- Two of these, one on each side, clamp a stop bridge to an air cylinder's tube; 6,000 a year.
- Datum: y from the tube's middle, z from its floor.
- Tube: flank at y 31, with a groove 4 mm deep from z 12.5 to 16.5.
- Bridge: 19 mm long, with a flat underside at z 22 out to y 44. Two M4 screws come down through it at y 38.5, 10 mm apart, and end at z 16.2. At 1.5 N m each pulls about 1,875 N.
- Together the pair must hold 908 N along the stroke by friction. The push comes from a stop in the bridge at y 24.5, on one side or the other.
- Keep above z 10: position switches go into the flank below.

The screws stand outside the tube, so the block works as a lever. A hook reaches 3 mm into the groove, and a heel, 1.5 mm wide, meets the bridge at its outer edge. Tightening closes a 0.1 mm gap at the heel, and the pull divides between the two.

The hook gets 1,875 × 4.75 / 13.75 = 650 N from each screw, or 1,300 N a block. It grips at groove and roof, so with a friction of 0.2 the pair holds 2 × 1,300 × 2 × 0.2 = 1,040 N, but only against a push midway between the blocks. The stop pushes at y 24.5, and the grip of each side lies at about y 27.5, so the near side takes 52/55 of the push. With 520 N a side, the pair slips at 520 × 55 / 52 = 550 N, and misses the 908 N by 358 N. No shape of the block cures this: with the hook gripping right at the flank and the heel right at the bridge's edge, the hook would get 3,750 × 5.5 / 13 = 1,587 N, and the pair would still slip below 700 N. The bridge therefore stands against the cylinder's end cover, which rises 1.3 mm above the tube's roof, or against a spacer that fills the gap between them, and this takes the push.

That keeps the stop in place, but not by friction, so the need for 908 N is still missed. The lead engineer has to choose: accept the cover or spacer instead, or have the screws tightened to 2.5 N m. The pair would then hold 550 × 2.5 / 1.5 = 917 N, with hardly any margin, and the hook would bend at 208 MPa, three quarters of its yield. The cover or spacer is the safer choice.

The hook is 2.5 mm thick and 19 mm long. Bending at its root is 1,300 × 1.9 / (19 × 2.5² / 6) = 125 MPa, about half the yield of 6061-T6.

The underside is at z 14, clear of the switches, and the threads run right through. The section is constant, so it is extruded, cut to length, faced and tapped.

CAD program (FreeCAD, mm):

```python
"""Clamp block."""

import FreeCAD as App
import Part
from FreeCAD import Vector

M4 = (4, 0.7)
MOUTH = 0.2  # chamfer on a tapped or reamed hole
EDGE = 0.4  # chamfer on corners of the section
TUBE_W = 62
GROOVE_W = 4
CLAMP_GROOVE_Z = 14.5
BRIDGE_T = 19
BRIDGE_W = 88
BRIDGE_Z = 22
BRIDGE_SCREW_PITCH = 10
BRIDGE_SCREW_Y = 38.5
BLOCK_Z, BLOCK_GAP, BLOCK_HEEL, HOOK_L = 14, 0.4, 1.5, 3
HEEL_GAP = 0.1  # tightening closes it; the block is drawn before it has rocked
SIDES = (1, -1)


def block_section():
    """The screws draw its hook against the top of the tube's groove, and rock it onto its heel."""
    side, flank, hook_z = BRIDGE_W / 2, TUBE_W / 2 + BLOCK_GAP, CLAMP_GROOVE_Z + GROOVE_W / 2
    tip, top, heel = TUBE_W / 2 - HOOK_L, BRIDGE_Z - BLOCK_GAP, BRIDGE_Z - HEEL_GAP
    points = [
        (tip + EDGE, BLOCK_Z),
        (side - EDGE, BLOCK_Z),
        (side, BLOCK_Z + EDGE),
        (side, heel),
        (side - BLOCK_HEEL, heel),
        (side - BLOCK_HEEL - BLOCK_GAP, top),
        (flank, top),
        (flank, hook_z),
        (tip + EDGE, hook_z),
        (tip, hook_z - EDGE),
        (tip, BLOCK_Z + EDGE),
    ]
    points.append(points[0])
    return Part.Face(Part.makePolygon([Vector(-BRIDGE_T / 2, y, z) for y, z in points]))


BRIDGE_SCREWS = [(a * BRIDGE_SCREW_PITCH / 2, BRIDGE_SCREW_Y) for a in SIDES]

block = block_section().extrude(Vector(BRIDGE_T, 0, 0))
for x, y in BRIDGE_SCREWS:
    top, depth = BRIDGE_Z - BLOCK_GAP, BRIDGE_Z - BLOCK_Z
    block = block.cut(Part.makeCylinder(M4[0] / 2, depth, Vector(x, y, top - depth)))
    block = block.cut(Part.makeCone(M4[0] / 2, M4[0] / 2 + MOUTH, MOUTH, Vector(x, y, top - MOUTH)))

result = block
Part.show(result)
```
